This shaft takes the drive from a worm gearbox through a mower's chassis wall to the track sprocket. Along the axis from the inner end of the gearbox's hollow output, that output runs from 0 to 112 mm, with a 25 mm bore and an 8 mm keyway. The wall's 40 mm hole is at 115 to 119. The sprocket's hub, with the same bore and keyway, sits from 125 to 212.5, and a ball bearing of 20 mm bore from 222 to 236; there is room up to 240. Peak torque is 215 N m, reversing, and the track then pulls sideways with 2.25 kN at 205. The hub must never creep, and the shaft must be held in the gearbox from its inner end. Mud surrounds it. 400 a year.

Torque governs. Counting only the 21 mm circle left under a keyseat, 215 N m gives 118 MPa of shear, which C45 carries; mild steel would be close to yielding.

I turn it from both ends, 235 mm long. A 32 mm collar, 13 mm long, fills the space between gearbox and hub and is the stop for both; it passes the wall's hole with 4 mm to spare all round. The inner end starts 1 mm inside the output and is tapped M10, so a bolt and plate can pull the collar up tight.

Each keyseat is 80 mm long. On 72 mm of straight flank, 3 mm high, the key sees about 80 MPa. The hub's seat is ground to 25.03 mm for a shrink fit, because a sliding fit would work loose as the drive reverses. A circlip groove behind the hub backs it up. The tip is ground to 20.01 mm for a light press in the bearing.

The part in CadQuery (millimetres):

```python
"""Sprocket shaft, along z from its own inner end, which lies 1 mm inside the gearbox's output: add 1 to z for the brief's places.

Names that end in _X are measured from the mower's middle.
"""

import cadquery as cq

KEYS = {8: (7, 4), 10: (8, 5)}  # DIN 6885 width: height, depth in the shaft
KEY_W = 8
LONG_KEY_L = 80
BEARING_BORE = 20
BEARING_W = 14
SHAFT_TIP_D = BEARING_BORE + 0.01
TUB_T = 4
TUB_X = 254
WALL_X = TUB_X - TUB_T
PAD_T = 6
TRACK_X = 340
SPROCKET_T = 15
OUTER_X = 375
CUP_L = 18
HUB_X = 260
HUB_L = TRACK_X + SPROCKET_T / 2 - HUB_X
REDUCER_W = 106
OUTPUT_L = 112
REDUCER_X = WALL_X - PAD_T - REDUCER_W / 2
SHAFT_D, SHAFT_COLLAR_D, SHAFT_X, SHAFT_THREAD = 25, 32, REDUCER_X - OUTPUT_L / 2 + 1, 25
SHAFT_STEPS = (OUTPUT_L - 1, HUB_X - SHAFT_X, OUTER_X - CUP_L - SHAFT_X, OUTER_X - CUP_L + BEARING_W - SHAFT_X)
SHAFT_KEYS = [SHAFT_STEPS[0] - 45, SHAFT_STEPS[1] + HUB_L / 2]
HUB_SEAT_D, HUB_GROOVE, HUB_GROOVE_AT = SHAFT_D + 0.03, (23.9, 1.3), SHAFT_STEPS[1] + HUB_L  # r6 in H7; groove: DIN 471

groove = (
    cq.Workplane("XY", origin=(0, 0, HUB_GROOVE_AT))
    .circle(SHAFT_COLLAR_D / 2)
    .circle(HUB_GROOVE[0] / 2)
    .extrude(HUB_GROOVE[1])
)

keyseats = (
    cq.Workplane("YZ", origin=(SHAFT_D / 2 - KEYS[KEY_W][1], 0, 0))
    .pushPoints([(0, z) for z in SHAFT_KEYS])
    .slot2D(LONG_KEY_L, KEY_W, 90)
    .extrude(KEY_W)
)

result = (
    cq.Workplane("XY")
    .circle(SHAFT_D / 2)
    .extrude(SHAFT_STEPS[0])
    .faces(">Z")
    .workplane()
    .circle(SHAFT_COLLAR_D / 2)
    .extrude(SHAFT_STEPS[1] - SHAFT_STEPS[0])
    .faces(">Z")
    .workplane()
    .circle(HUB_SEAT_D / 2)
    .extrude(SHAFT_STEPS[2] - SHAFT_STEPS[1])
    .faces("<Z or >Z")
    .edges()
    .chamfer(0.8)
    .faces(">Z")
    .workplane()
    .circle(SHAFT_TIP_D / 2)
    .extrude(SHAFT_STEPS[3] - SHAFT_STEPS[2])
    .faces(">Z")
    .edges()
    .chamfer(0.8)
    .faces("<Z")
    .workplane()
    .hole(10, SHAFT_THREAD)
    .cut(groove)
    .cut(keyseats)
)
```
